The upper arm of a toy robot hangs in a shoulder cap and is lifted by hand from 17° to 90°; this is its rear shell for the right side. From the lifting pivot, on the plane where front and rear shells meet, the cap's 7.4 mm boss passes through and ends at a flat 12 mm face 10.2 mm back, where a rubber ring of 2 mm cord and 7.5 mm bore must be squeezed to brake the arm; the shoulder leaves 7.7 mm toward the body at pivot height, and its stops expect the arm's outer flank 11.2 mm out, some 12 mm below the pivot, and its inner flank 11.2 mm in, some 10 mm below. The forearm's 11.6 mm journal, 4.1 mm long between shoulder and flange, enters 39 mm below; the front shell has a threaded boss 2 mm inward and 26 mm down and a 3 mm peg 1 mm inward and 15 mm down, 12 N may push the fist, about 70 mm from the elbow and 100 mm from the pivot, and the yearly need is 200,000.

Friction has to hold the lift, so the shell offers the ring a flat seat 8.6 mm behind the split. Up to the cap's face that leaves 1.6 mm for a 2 mm cord, a squeeze of a fifth. The hole for the cap's boss is 7.64 mm wide, 0.12 mm clear all round.

The flanks serve as the stops' other half, so the arm's outline follows the two 11.2 mm points, and no separate lug is needed. A fist pushed upward with 1.2 N·m presses there with 1.2 / 0.012 = 100 N, shared with the front shell.

Walls are 1.8 mm of moulded ABS, but the elbow's eye is 3.8 mm thick. A push on the fist pries the journal in this eye, and the longer hold about halves the forces at its ends.

The screw's head lies in a well at the back, and sockets for boss and peg align the halves. The muscle stands 0.9 mm proud, with sloping sides that leave the mould freely.

The part in CadQuery (millimetres):

```python
"""Right arm back. It lies on its split, z = 0, with the lifting pivot at the origin; z points to the rear, y up the arm and x away from the body."""

import math
import cadquery as cq

WALL = 1.8
DRAFT, BORE_DRAFT, BOSS_DRAFT = 1.0, 0.6, 0.8
SHUT_CONE = 20
PAST = 1.6  # how far a skin runs on under the parting, so that it holds the spigots
HIGH = 32  # clears every shell
CLEAR_D, SOCKET_D, WELL_D, WELL_BOSS_D = 2.5, 4.8, 4.8, 7.4
SPIGOT, SEAT, LEAD_IN = 1.2, 2.8, 0.3
PEG_D, PEG_BOSS_D = 3.0, 5.2
SPIGOT_PLAY = 0.12
LIFT_SEAT = 8.6
LIFT_SEAT_D = 12
UPPER_ARM = 39
ARM = [(-UPPER_ARM, -12.3, 10, 10.2, 2.3), (-33, -13.5, 9.9, 10.4, 2.3), (-25, -14, 10, 10.6, 2.3), (-17, -13.2, 10.8, 10.6, 2.3), (-9, -11, 11.3, 10.4, 2.4), (7, -7.4, 10.8, 10, 2.6)]
ARM_TOP = (7, 2, 3)
JOURNAL_R = 5.8
ELBOW_EYE = 3.8  # thicker than the wall, as a push on the fist pries at it
BICEPS = [(-5, -33.5), (3, -33), (6, -27), (5.6, -14), (3, -7), (-4, -7), (-8.4, -15), (-9.2, -27)]
ARM_SCREW, ARM_PEG = (-2, -26), (-1, -15)
PIVOT = (0, 0)


def tan(angle):
    return math.tan(math.radians(angle))


def section(y, x0, x1, depth, n, past, tilt=0.0):
    """Half an oval across the link at height y; n is 2 for an ellipse and more for a fuller one. Its sides lean in by the draft."""
    x, wide, high = (x0 + x1) / 2, (x1 - x0) / 2, depth + past
    lean = min(tan(DRAFT) * high, 0.5 * wide)
    fine = []
    for k in range(401):
        t = k * math.pi / 400
        r = math.sin(t) ** (2 / n) if 0 < k < 400 else 0
        across = math.copysign(abs(math.cos(t)) ** (2 / n), math.cos(t))
        fine.append(cq.Vector(x + (wide - lean * r) * across, y - tilt * (high * r - past), high * r - past))
    run = [0.0]
    for a, b in zip(fine, fine[1:]):
        run.append(run[-1] + (b - a).Length)
    points, i = [fine[0]], 0
    for k in range(1, 14):
        s = run[-1] * k / 14
        while run[i + 1] <= s:
            i += 1
        points.append(fine[i] + (fine[i + 1] - fine[i]) * ((s - run[i]) / (run[i + 1] - run[i])))
    points.append(fine[-1])
    ways = [cq.Vector(-lean, -way * tilt * high, way * high).normalized() * (run[-1] / 14) for way in (1, -1)]
    oval = cq.Edge.makeSpline(points, tangents=ways, parameters=list(range(15)), scale=False)
    return cq.Wire.assembleEdges([oval, cq.Edge.makeLine(points[-1], points[0])])


def rounded(row, depth, across, deep):
    """Rows that close the end of a link over that depth."""
    y, x0, x1, high, n = row
    x, out = (x0 + x1) / 2, []
    for f in (0.1, 0.2, 0.3, 0.4, 0.5, 0.6, 0.7, 0.8, 0.87, 0.93, 0.97, 0.99, 1):
        t = (1 - f**across) ** (1 / across)
        out.append((y + depth * (1 - t), x + (x0 - x) * f, x + (x1 - x) * f, high * (1 - t**deep) ** (1 / deep), n))
    return out


def even(rows, count=24):
    """Rows at even steps, on curves that pass through the given ones and never overshoot them."""
    steps = [math.hypot(b[0] - a[0], max(abs(v - u) for u, v in zip(a[1:4], b[1:4]))) for a, b in zip(rows, rows[1:])]
    rates = [[(v - u) / h for u, v in zip(a, b)] for a, b, h in zip(rows, rows[1:], steps)]
    slopes = [rates[0], *([2 * p * q / (p + q) if p * q > 0 else 0 for p, q in zip(a, b)] for a, b in zip(rates, rates[1:])), rates[-1]]
    out = []
    for i in range(count):
        s, k = i * sum(steps) / (count - 1), 0
        while k < len(steps) - 1 and s > steps[k]:
            s, k = s - steps[k], k + 1
        t, h = s / steps[k], steps[k]
        out.append([(1 + 2 * t) * (1 - t) ** 2 * a + t * (1 - t) ** 2 * h * p + t * t * (3 - 2 * t) * b + t * t * (t - 1) * h * q for a, b, p, q in zip(rows[k], rows[k + 1], slopes[k], slopes[k + 1])])
    return out


def laid(table, wall, top):
    """The rows of one half, drawn in by wall (let out, if negative), with the top end closed."""
    near = [(table[max(k - 1, 0)], table[min(k + 1, len(table) - 1)]) for k in range(len(table))]
    rows = [(r[0], *(r[i] + way * wall * min(math.hypot(1, (b[i] - a[i]) / (b[0] - a[0])), 1.6) for i, way in ((1, 1), (2, -1), (3, -1))), r[4]) for r, (a, b) in zip(table, near)]
    first, *middle, last = rows
    first = (first[0] + wall, *first[1:])
    last = (last[0] - wall, *last[1:])
    return even([first, *middle, *reversed(rounded(last, wall - top[0], *top[1:]))])


def body(table, wall=0.0, top=ARM_TOP):
    """One half of a link, lofted through its rows. The end faces lean in by the draft."""
    rows = laid(table, wall, top)
    y0, y1 = rows[0][0], rows[-1][0]
    return cq.Solid.makeLoft([section(*r, PAST - wall / 4, tan(DRAFT) * (2 * r[0] - y0 - y1) / (y1 - y0)) for r in rows])


def grown(outline, by):
    """The outline with every side moved outward."""
    points = [cq.Vector(*p) for p in outline]
    normals = [(b - a).normalized().cross(cq.Vector(0, 0, 1)) for a, b in zip(points, points[1:] + points[:1])]
    return [(p + (a + b) * (by / (1 + a.dot(b)))).toTuple()[:2] for p, a, b in zip(points, normals[-1:] + normals, normals)]


def profile(outline, z, r):
    """A polygon at height z with corners rounded to r or to what its sides allow."""
    points = [cq.Vector(x, y, z) for x, y in outline]
    corners = []
    for a, p, b in zip(points[-1:] + points, points, points[1:] + points[:1]):
        u, v = (a - p).normalized(), (b - p).normalized()
        half = u.getAngle(v) / 2
        leg = min(r / math.tan(half), 0.45 * (a - p).Length, 0.45 * (b - p).Length)
        corners.append((p + u * leg, p + (u + v) * (leg / 2 / (1 + math.sin(half))), p + v * leg))
    edges = []
    for corner, following in zip(corners, corners[1:] + corners[:1]):
        edges.append(cq.Edge.makeThreePointArc(*corner))
        edges.append(cq.Edge.makeLine(corner[2], following[0]))
    return cq.Wire.assembleEdges(edges)


def post(place, d, z0, z1, draft=BORE_DRAFT):
    """A round drafted post, d across at z0."""
    return cq.Solid.makeCone(d / 2, d / 2 - (z1 - z0) * tan(draft), z1 - z0, cq.Vector(*place, z0), cq.Vector(0, 0, 1))


def boss(place, d, z0):
    """Cut from a core: a boss that stands from the wall down to z0. Cut from a skin: a well down to z0."""
    return post(place, d, z0, HIGH, -BOSS_DRAFT)


def mouth(place, d, z, lead=LEAD_IN):
    """In a core: the lead-in of a hole, d across, that opens downward at z."""
    return post(place, d + 2 * lead + 0.2, z - 0.1, z + lead + 0.1, 45)


def eye_pin(r, y0, y1):
    """In a core: the steel of a bore that lies in the parting; its coned ends shut on the cavity."""
    # just under the parting, so that the rim's face doesn't run through the axis
    plane = cq.Plane(origin=(0, 0, -0.002), xDir=(0, 0, -1), normal=(1, 0, 0))
    return (
        cq.Workplane(plane)
        .polyline([(0, y0 - r * tan(SHUT_CONE)), (r, y0), (r, y1), (0, y1 + r * tan(SHUT_CONE))])
        .close()
        .revolve(360, (0, 0, 0), (0, 1, 0))
    )


def arm_skin():
    levels = [(1, grown(BICEPS, 2.75)), (6, grown(BICEPS, 2.6)), (12, grown(BICEPS, -2.2))]
    biceps = cq.Workplane(obj=cq.Solid.makeLoft([profile(outline, z, 6) for z, outline in levels], True))
    biceps = biceps.intersect(cq.Workplane(obj=body(ARM, -0.9)))
    return (
        cq.Workplane(obj=body(ARM))
        .union(biceps)
        # a flat seat for the friction ring
        .union(post(PIVOT, LIFT_SEAT_D - 0.2, 3, LIFT_SEAT + 0.5, DRAFT))
        .cut(boss(PIVOT, LIFT_SEAT_D + 0.5, LIFT_SEAT))
        .cut(boss(PIVOT, WELL_BOSS_D + 2 * SPIGOT_PLAY, 0))  # the eye for the cap's boss
        .cut(boss(ARM_SCREW, WELL_D, SEAT))
    )


def arm_core():
    y0, y1 = ELBOW_EYE - UPPER_ARM, 30
    reach = cq.Workplane("XY", origin=(0, (y0 + y1) / 2, -3)).rect(60, y1 - y0).extrude(HIGH + 3, taper=BORE_DRAFT)
    # the core's block, up to the parting
    bench = cq.Workplane("XY", origin=(0, 110, -30)).box(200, 400, 30, centered=(True, True, False))
    return (
        cq.Workplane(obj=body(ARM, WALL))
        .intersect(reach)
        .union(bench)
        # the eye that closes round the next link's spigot
        .union(eye_pin(JOURNAL_R + SPIGOT_PLAY, -UPPER_ARM - 1, -UPPER_ARM + ELBOW_EYE + 1.2))
        .cut(boss(PIVOT, LIFT_SEAT_D + 2.6, LIFT_SEAT - 1.6))
        # the boss under the screw's head, with a socket for the pilot
        .cut(boss(ARM_SCREW, WELL_BOSS_D, 0))
        .union(post(ARM_SCREW, SOCKET_D, -1, SPIGOT))
        .union(mouth(ARM_SCREW, SOCKET_D, 0))
        .union(post(ARM_SCREW, CLEAR_D, SPIGOT, SEAT + 0.3))
        # the peg's socket
        .cut(boss(ARM_PEG, PEG_BOSS_D, 0))
        .union(post(ARM_PEG, PEG_D + 0.26, -1, 9.4))
        .union(mouth(ARM_PEG, PEG_D + 0.26, 0))
    )


result = arm_skin().cut(arm_core())
```
